Dust must be kept off the moving wedge in the middle of a three-jaw gripper's front face. One cover is needed per gripper, 1,000 a year. Positions are from the gripper's axis and front face.

- It lies in a round recess 26 mm across and 1.5 mm deep, flush with the face.
- Three M2 threads lie on a 20 mm circle at 60, 180 and 300°. Their countersunk screws have 3.8 mm heads, which mustn't stand proud.
- Jaw posts 8 mm wide, at 0, 120 and 240°, come in to 12.8 mm from the axis and mustn't touch it.
- The wedge rises to 2 mm below the face.
- It carries no load. The air is dry, 5 to 90 °C, and the face is in plain view.

A flat plate is enough, so it is laser cut from 1.5 mm stainless 304 sheet and brushed. The sheet fills the recess to the face and stays 0.5 mm above the wedge.

The disc is 25.6 mm across, with 0.2 mm of room all round. A full disc would reach 12.8 mm from the axis, just where the jaw posts stop. Three flats at 12.2 mm leave them 0.6 mm.

The screw holes are 2.4 mm, countersunk to 4.5 mm at 90°. The 3.8 mm heads, with their short straight rim, then sit just below the surface. The countersink is 1.05 mm deep and leaves 0.45 mm of straight hole beneath it.

The model, in FreeCAD:

```python
"""Cover."""

import FreeCAD as App
import Part
from FreeCAD import Vector
import math

cover_d = 25.6
cover_t = 1.5
cover_flat = 12.2
cover_screw_r = 10
cover_screw_angle = 60
cover_hole_d = 2.4
cover_sink_d = 4.5

cover = Part.makeCylinder(cover_d / 2, cover_t, Vector(0, 0, -cover_t))

flat = Part.makeBox(2, cover_d, cover_t, Vector(cover_flat, -cover_d / 2, -cover_t))
for i in range(3):
    cover = cover.cut(flat.rotated(Vector(0, 0, 0), Vector(0, 0, 1), i * 120))

sink_depth = (cover_sink_d - cover_hole_d) / 2  # 90 degree countersink
for i in range(3):
    angle = math.radians(cover_screw_angle + i * 120)
    x = cover_screw_r * math.cos(angle)
    y = cover_screw_r * math.sin(angle)
    hole = Part.makeCylinder(cover_hole_d / 2, cover_t, Vector(x, y, -cover_t))
    sink = Part.makeCone(
        cover_hole_d / 2, cover_sink_d / 2, sink_depth, Vector(x, y, -sink_depth)
    )
    cover = cover.cut(hole).cut(sink)

result = cover.removeSplitter()
Part.show(result)
```
